The motor end of a marine camera turret's tilt axis needs a cap that keeps out jets of salt water and takes knocks. Distances are from the pan axis, outward along the tilt axis.

The turning drum beside it is 63 mm across and ends at 58.5 mm; the cap should carry on its line without touching. It goes over a fixed round boss, 54 mm across, from 59 to 66 mm. A bar 48 mm wide runs down from this boss. From 66 to 68.6 mm stands a 44 mm spigot with a 1 mm O-ring. Inside it a nut 21 mm across turns, and ends at 70.3 mm. Round the nut stand the motor's fixed windings, 35 mm across, which end at 69.5 mm. The boss has one M2 thread in its rear side, level with the axis, at 61.9 mm.

Someone may push on the cap's end with 200 N, inward or down. Nothing may reach beyond 85 mm. It must come off with one hand tool. We need 100 a year.

A round cap with a sealing bore is a turned part, here from 6061-T6 bar; only the gap for the bar is milled.

The outside starts at 63 mm, 0.5 mm from the drum, and rounds off into a shallow dome 16 mm high. It ends at 75 mm and offers no edge to catch ropes. Inside, a pocket slides over the boss with 0.15 mm a side, and its floor rests against the boss's end, so an inward push goes straight into the yoke. A 44 mm bore then closes on the O-ring, with a short cone that leads it in.

Behind that the inside is vaulted to follow the outside. The wall is about 1.4 mm, and 1.9 mm in the middle, with 2.2 mm of room over the nut's edge and 1.2 mm over the windings. Taken as a flat disc, the middle sees about 110 MPa under 200 N, against a yield of 276.

A notch 48.3 mm wide clears the bar. One M2 screw from behind, with its head sunk in the wall, holds the cap. The wall curves away there, and a seat 28.9 mm from the tilt axis would leave the head's outer edge 0.4 mm proud. So the seat lies 0.5 mm deeper, at 28.4 mm, which brings that edge flush and leaves 1.25 mm of wall under the head.

The model, in FreeCAD:

```python
"""Motor dome. Origin on its rim, 59 mm from the pan axis; Z points outward along the tilt axis, Y up and -X to the rear."""

import math
import FreeCAD as App
import Part
from FreeCAD import Vector

LEAD = 0.4  # lead-in chamfer
SHORT_LEAD = (0.6, 30)
CLEARANCE = {1.6: 1.8, 2: 2.4, 2.5: 2.9, 3: 3.4}
BAR_HALF = 24
CHEEK_IN = 59
CHEEK_OUT = 66
BOSS_R = 27
DRUM_R, DOME_H = 31.5, 16
DOME_KNUCKLE, DOME_KNUCKLE_ANGLE = 11, 52
DOME_FLOOR, DOME_FLOOR_R, DOME_VAULT, DOME_BORE_R, DOME_BORE_END, DOME_PLAY = 73.1, 7, 53, 22, 68.9, 0.15
DOME_SCREW_S, DOME_SCREW_SEAT, DOME_SCREW_BORE = 61.9, 28.4, 4.1  # the seat sinks the head's outer edge too, where the wall curves away


def rise(length, angle):
    """How far a lead-in's cone stands off its cylinder at the mouth."""
    return length * math.tan(math.radians(angle))


def radius_arc(start, end, radius):
    """Short arc in the XZ plane, bulging to the left of the way from start to end."""
    chord = end - start
    sagitta = radius - math.sqrt(radius**2 - (chord.Length / 2) ** 2)
    left = Vector(-chord.z, 0, chord.x).normalize()
    return Part.Arc(start, (start + end) * 0.5 + left * sagitta, end).toShape()


def revolved(edges):
    return Part.Face(Part.Wire(edges)).revolve(Vector(0, 0, 0), Vector(0, 0, 1), 360)


side = -1

angle = math.radians(DOME_KNUCKLE_ANGLE)
knuckle = Vector(DRUM_R - DOME_KNUCKLE + DOME_KNUCKLE * math.cos(angle), 0, DOME_KNUCKLE * math.sin(angle))
depth, pocket = CHEEK_OUT - CHEEK_IN, BOSS_R + DOME_PLAY

top, rim = Vector(0, 0, DOME_H), Vector(DRUM_R, 0, 0)
drop = DOME_H - knuckle.z
crown_r = (knuckle.x**2 + drop**2) / (2 * drop)  # level at the top
cap = revolved([
    radius_arc(top, knuckle, crown_r),
    radius_arc(knuckle, rim, DOME_KNUCKLE),
    *Part.makePolygon([rim, Vector(0, 0, 0), top]).Edges,
])

wall = [Vector(r, 0, s - CHEEK_IN) for r, s in
        [(DOME_FLOOR_R, DOME_FLOOR), (0, DOME_FLOOR), (0, CHEEK_IN), (pocket + LEAD, CHEEK_IN), (pocket, CHEEK_IN + LEAD),
         (pocket, CHEEK_OUT), (DOME_BORE_R + rise(*SHORT_LEAD), CHEEK_OUT), (DOME_BORE_R, CHEEK_OUT + SHORT_LEAD[0]),
         (DOME_BORE_R, DOME_BORE_END)]]
cap = cap.cut(revolved([radius_arc(wall[0], wall[-1], DOME_VAULT)] + Part.makePolygon(wall[::-1]).Edges))

bar_half = BAR_HALF + DOME_PLAY
cap = cap.cut(Part.makeBox(2 * bar_half, 2 * DRUM_R, depth, Vector(-bar_half, -2 * DRUM_R, 0)))

seat = Vector(side * DOME_SCREW_SEAT, 0, DOME_SCREW_S - CHEEK_IN)
outward = Vector(side, 0, 0)
cap = cap.cut(Part.makeCylinder(CLEARANCE[2] / 2, DOME_SCREW_SEAT - BOSS_R, seat, -outward))
cap = cap.cut(Part.makeCylinder(DOME_SCREW_BORE / 2, 4, seat, outward))

result = cap.removeSplitter()
Part.show(result)
```
